Inside a belt idler, two 6001 ball bearings (12 x 28 x 8 mm) sit on a 12 mm axle. Their outer rings rest against shoulders 26 mm apart, and the inner rings need a distance piece of the same length between them. An M8 screw through the axle clamps the whole stack with about 15 kN. Nothing that stands still may touch the turning outer rings; the inner rings' faces end at 17 mm diameter. 1,200 a year.

The length must be 26 mm: shorter, and the screw would pull the inner rings together and load the balls sideways. The bore is 12.1 mm, so the piece slides over the axle without being fitted. Outside I stop at 16 mm, half a millimetre inside the edge of the inner ring's face.

That leaves a wall of 1.95 mm and a ring of 86 mm². The clamping force puts 15,000 / 86 = 174 MPa on it, steadily, for the life of the bearing. C45 takes that at about half its yield. Aluminium would be nearer its limit and would shorten more under the screw. The piece is a plain tube, turned from bar and parted off in one set-up, which also keeps its bore and first face square.

CAD program (FreeCAD, mm):

```python
"""Idler spacer."""

import FreeCAD as App
import Part
from FreeCAD import Vector

IDLER_WIDTH = 42
IDLER_BEARING, IDLER_COLLAR = (12, 28, 8), 16  # 6001


def tube(outside, bore, length):
    return Part.makeCylinder(outside / 2, length).cut(Part.makeCylinder(bore / 2, length))


def idler_spacer():
    return tube(IDLER_COLLAR, IDLER_BEARING[0] + 0.1, IDLER_WIDTH - 2 * IDLER_BEARING[2])


result = idler_spacer()
Part.show(result)
```
